The front of a floor robot rests on one swivelling caster. This piece holds its wheel and turns on its stem.

Datum: stem axis on the floor; z up.

- Stem: steel, 5 mm, upright. Its 8 mm head, 1.5 mm thick, has its upper face at z 26.9.
- Ceiling that the piece turns against: z 33.3, greased.
- Recess round it: 48 mm across.
- Wheel: barrel-shaped, 25 mm in the middle, 20 mm at its ends, 21 mm wide. Axle 8 mm from the stem axis, at z 12.5.
- Wheel pin: steel, 3 × 30 mm. The wheel must come out for cleaning without tools.
- Load: 8 N rolling, 36 N at worst.
- Hair, grit and wet floors; sills pass underneath.
- 50,000 a year.

Hair and sills are the enemies here, so the fork is a closed dome and not two open prongs. It is 46.6 mm across, which leaves 0.7 mm to the recess, and its lowest point is 7 mm above the floor. The wheel sits in a pocket with up to 0.7 mm of room at its sides, open below z 18 on the side away from the stem.

The pin snaps up into slots whose throats are 2.55 mm wide, 0.45 mm less than the pin. The floor's push drives it into the closed end of the slots, so the snap carries only the wheel's own weight. About 4 mm of pin rests on each side: 18 N/(3×4) = 1.5 MPa. The slots are 30.4 mm long overall and keep the pin from wandering.

PA6 is tough enough for the snap and slides well on greased steel. A 9.4 mm hub, bored 5.15 mm, rises to z 33 and bears on the ceiling. On the open side the bowl ends in a land from z 18 to 21, so the mould leaves no feather edge.

The part in FreeCAD (millimetres):

```python
"""Caster fork."""

import math

import FreeCAD as App
import Part
from FreeCAD import Vector

SIDES = (-1, 1)  # left, right
WALL = 2
DRAFT = 0.6  # degrees, on moulded walls unless they name their own
CASTER_TRAIL = 8
CASTER_D, CASTER_END_D, CASTER_W, CASTER_PIN_D = 25, 20, 21, 3
FORK_R, FORK_Z, FORK_RIM, FORK_ROOF, FORK_TOP = 23.3, 7, 21, 27, 33
FORK_LIP = 18  # on the side away from the stem the bowl ends in a land, not a feather edge
FORK_CHEEKS = (36, 21)
STEM_D = 5


def rect(place, wide, high, z, radius=0):
    """The wire of a rectangle about place, with round corners if radius is given."""
    x, y = wide / 2 - radius, high / 2 - radius
    centres = [Vector(place[0] + i * x, place[1] + j * y, z) for i, j in ((1, 1), (-1, 1), (-1, -1), (1, -1))]
    if not radius:
        return Part.makePolygon(centres + centres[:1])
    arcs = [Part.makeCircle(radius, centre, Vector(0, 0, 1), 90 * i, 90 * i + 90) for i, centre in enumerate(centres)]
    edges = []
    for arc, following in zip(arcs, arcs[1:] + arcs[:1]):
        start, end = arc.valueAt(arc.LastParameter), following.valueAt(following.FirstParameter)
        edges += [arc, Part.LineSegment(start, end).toShape()]
    return Part.Wire(edges)


def narrowing(z0, z1, angle):
    """How far a drafted wall moves in on its way from z0 to z1."""
    return abs(z1 - z0) * math.tan(math.radians(angle))


def pad(place, wide, high, z0, z1, radius=0, angle=DRAFT):
    """A rectangular block from z0 to z1, narrowing on its way by the draft."""
    inset = narrowing(z0, z1, angle)
    start = rect(place, wide, high, z0, radius)
    end = rect(place, wide - 2 * inset, high - 2 * inset, z1, radius - inset if radius else 0)
    return Part.makeLoft([start, end], True, True)


def disc(d, z0, z1, angle=DRAFT, place=(0, 0)):
    """A round block from z0 to z1, narrowing on its way by the draft."""
    return Part.makeCone(d / 2, d / 2 - narrowing(z0, z1, angle), abs(z1 - z0),
                         Vector(place[0], place[1], z0), Vector(0, 0, z1 - z0))


def waisted(d, z0, waist, z1):
    """A through opening that widens both ways from where the mould's halves meet."""
    return disc(d, waist, z0, -DRAFT).fuse(disc(d, waist, z1, -DRAFT))


def barrel(grow, z0, z1, angle=DRAFT):
    """The caster wheel's outline, its axis along x, as a drafted block from z0 to z1."""
    half, middle, end = CASTER_W / 2 + grow, CASTER_D / 2 + grow, CASTER_END_D / 2 + grow
    bulge = middle - end
    radius = (half ** 2 + bulge ** 2) / (2 * bulge)
    block = pad((0, -CASTER_TRAIL), 2 * half, 2 * middle + 2, z0, z1, angle=angle)
    for side in SIDES:
        block = block.common(disc(2 * radius, z0, z1, angle, (0, -CASTER_TRAIL + side * (middle - radius))))
    return block


def fork_bowl(inset):
    foot, edge = Vector(13, 0, FORK_Z + inset), Vector(FORK_R - inset, 0, FORK_RIM)
    radius = 17 - inset
    chord = edge - foot
    sagitta = radius - math.sqrt(radius ** 2 - (chord.Length / 2) ** 2)
    outward = Vector(chord.z, 0, -chord.x).normalize()
    middle = (foot + edge) * 0.5 + outward * sagitta
    lines = Part.makePolygon([edge, Vector(0, 0, FORK_RIM), Vector(0, 0, foot.z), foot])
    profile = Part.Face(Part.Wire(lines.Edges + [Part.Arc(foot, middle, edge).toShape()]))
    bowl = profile.revolve(Vector(0, 0, 0), Vector(0, 0, 1), 360)
    wide, high = (size - 2 * inset for size in FORK_CHEEKS)
    cheeks = pad((0, -CASTER_TRAIL), wide, high, FORK_RIM, FORK_Z + inset, 9.5 - inset)
    return bowl.fuse(cheeks).removeSplitter()


axle = (-CASTER_TRAIL, CASTER_D / 2)

# the bowl is hollow except around the wheel and at the axle
core = barrel(2.2, FORK_RIM, FORK_Z, -DRAFT)
core = core.fuse(pad((0, -CASTER_TRAIL), CASTER_W + 13, 6.4, FORK_Z, axle[1] + 3.5)).removeSplitter()
fork = fork_bowl(0).cut(fork_bowl(1.8).cut(core))

# roof and stem boss
roof = barrel(2.2, FORK_RIM, FORK_ROOF + WALL).common(disc(2 * FORK_R - 0.2, FORK_RIM, FORK_ROOF + WALL))
fork = fork.fuse(roof).removeSplitter()
fork = fork.fuse(disc(9.4, FORK_ROOF + WALL, FORK_TOP)).removeSplitter()

# wheel pocket, lip and stem hole
fork = fork.cut(barrel(0.7, FORK_Z - 1, FORK_ROOF)).removeSplitter()
fork = fork.cut(pad((0, -CASTER_TRAIL - FORK_R / 2), CASTER_W + 1.4, FORK_R, FORK_Z - 1, FORK_LIP)).removeSplitter()
fork = fork.cut(waisted(STEM_D + 0.15, FORK_ROOF - 1, FORK_ROOF + 3, FORK_TOP + 1))

# axle slot
throat = CASTER_PIN_D - 0.45
corners = [(axle[0] - throat / 2, axle[1]), (axle[0] + throat / 2, axle[1]), (axle[0] + throat / 2, axle[1] - 1.5),
           (axle[0] + 2, FORK_Z - 1), (axle[0] - 2, FORK_Z - 1), (axle[0] - throat / 2, axle[1] - 1.5)]
points = [Vector(-15.2, y, z) for y, z in corners]
slot = Part.Face(Part.makePolygon(points + points[:1])).extrude(Vector(30.4, 0, 0))
pin = Part.makeCylinder((CASTER_PIN_D + 0.04) / 2, 30.4, Vector(-15.2, axle[0], axle[1]), Vector(1, 0, 0))
fork = fork.cut(pin.fuse(slot).removeSplitter())

result = fork.removeSplitter()
Part.show(result)
```
